An air-over-oil booster of 6.5 kg rides upright on the side of a robot's column and needs a seat there. The column offers a flat upright pad with two M10 threads, 90 mm apart on a level line. The booster's axis must stand 269 mm out from the pad's face, and its 68 mm square foot must rest 55 mm below the threads. The foot has four M8 threads on a 48 mm square, reached from below. The booster is 466 mm tall, and its centre of mass lies about 260 mm above its foot. Sudden stops of the arm load it with up to 5 g, and slurry splashes it. We build 100 robots a year, with one booster each.

An L-shaped bracket joins an upright pad to a level foot with one bend, so it is laser-cut from S235, folded and painted. Nothing needs welding.

The upright leg rises from the shelf against the pad, with two 11 mm holes 55 mm above the shelf's top. The shelf reaches 301 mm out from the leg, 6 mm beyond the booster's foot, and has four 9 mm holes for screws from below.

The load at the bend sets the section. At 5 g, 6.5 kg on a 269 mm lever gives 86 Nm, and the shelf's own 2.5 kg on 150 mm adds 18 Nm. On a strip 130 mm wide and 8 mm thick these 104 Nm make about 75 MPa, a third of the steel's yield. When the column stops turning, the booster pushes sideways instead: 5 g at 260 mm above the shelf twists it with 83 Nm. That is about 31 MPa of shear, a quarter of what the steel bears before it yields. Under its own weight the booster sinks about 0.4 mm. The inner bend radius is 10 mm, more than the thickness, so the sheet folds without cracking.

CAD program (CadQuery, mm):

```python
"""Booster shelf. x points out from the column and z up. The origin lies on the shelf's top, at the leg's front face, 8 mm out from the pad's face."""

import cadquery as cq

CLEARANCE = {3: 3.4, 4: 4.5, 5: 5.5, 6: 6.6, 8: 9, 10: 11, 12: 13.5, 16: 17.5, 20: 22, 24: 26}
SHELF_Y = 236
SHELF_Z = 575
SHELF_TOP = 520
BOOSTER_Y = 505
BRACKET_T = 8


def corners(x, y):
    return [(x, y), (-x, y), (-x, -y), (x, -y)]


def pair(x, y=0):
    return [(x, y), (-x, -y)]


SHELF_SCREWS = pair(45)
BOOSTER_SCREWS = corners(24, 24)

width = 130
radius = 10
top = SHELF_Z - SHELF_TOP + 28
end = BOOSTER_Y - SHELF_Y + 32

piece = (
    cq.Workplane("XZ")
    .polyline([(0, top), (0, 0), (end, 0), (end, -BRACKET_T), (-BRACKET_T, -BRACKET_T), (-BRACKET_T, top)])
    .close()
    .extrude(width / 2, both=True)
)

# The bend
piece = piece.edges("|Y").edges(cq.selectors.NearestToPointSelector((0, 0, 0))).fillet(radius)
piece = (
    piece.edges("|Y")
    .edges(cq.selectors.NearestToPointSelector((-BRACKET_T, 0, -BRACKET_T)))
    .fillet(radius + BRACKET_T)
)

# Screw holes in the leg and in the shelf
piece = (
    piece.copyWorkplane(cq.Workplane("YZ", origin=(0, 0, top - 28)))
    .pushPoints(SHELF_SCREWS)
    .hole(CLEARANCE[10])
)
piece = (
    piece.copyWorkplane(cq.Workplane("XY", origin=(BOOSTER_Y - SHELF_Y - BRACKET_T, 0, 0)))
    .pushPoints(BOOSTER_SCREWS)
    .hole(CLEARANCE[8])
)

result = piece
```
